Where three leads enter the dry parts of a garden light from an arm that is open to rain, a seal is needed on the end of a metal tube; there are four such places in each light, so 16,000 a year. The tube's nose is 6.2 mm across and 4 mm long with a 5 mm bore, and from 2.5 mm on it has a barb of 6.8 mm that tapers back to 6.2 mm at the tip. The leads are 1.5 mm across with their smooth, solid covering, lie together in the bore, and slide up to 3 mm to and fro as the lamp is aimed, without pulling the seal off or opening it.

It must stretch over the barb, grip afterwards and let the leads slide, so I mould it in silicone. It is 10 mm across and 6 mm long.

The mouth is 5.4 mm, 2 mm deep. On the 6.2 mm nose it is stretched by 15%, which seals, and its inner edge hooks behind the barb. The barb itself lies in a hollow of its own size, 6.8 mm. If it stretched the boot there, it would pull the lead holes open.

The end wall is 2 mm thick and has one 1.2 mm hole for each lead. A 1.5 mm lead is gripped with a 20% squeeze all round, which a single hole for three leads could not do. The holes sit on a 2.6 mm circle, so the leads run almost straight out of the 5 mm bore. The short holes keep the drag low.

The part in FreeCAD (millimetres):

```python
"""Cable boot. Drawn free. Its mouth seals and hooks behind a barb; the barb lies in a hollow, so that it doesn't stretch the leads' holes."""

import math

import FreeCAD as App
import Part
from FreeCAD import Vector

NOSE_D = 6.2
BARB_D = 6.8
BARB_L = 1.5
BOOT_D, BOOT_L, BOOT_GRIP, BOOT_END, STRETCH = 10, 6, 3.5, 2, 0.8
LEAD_HOLE, LEAD_CIRCLE = 1.2, 2.6  # a boot seals on each of the three leads

mouth = BOOT_GRIP - BARB_L
hollow = Part.makeCylinder(BARB_D / 2, BOOT_L - BOOT_END - mouth, Vector(0, 0, mouth))
leads = []
for angle in (0, 120, 240):
    a = math.radians(angle)
    centre = Vector(LEAD_CIRCLE / 2 * math.cos(a), LEAD_CIRCLE / 2 * math.sin(a), 0)
    leads.append(Part.makeCylinder(LEAD_HOLE / 2, BOOT_L, centre))

boot = Part.makeCylinder(BOOT_D / 2, BOOT_L)
top = max(boot.Faces, key=lambda face: face.CenterOfMass.z)
boot = boot.makeFillet(1, top.Edges)

result = boot.cut(Part.makeCylinder((NOSE_D - STRETCH) / 2, mouth)).cut(hollow)
for lead in leads:
    result = result.cut(lead)

Part.show(result)
```
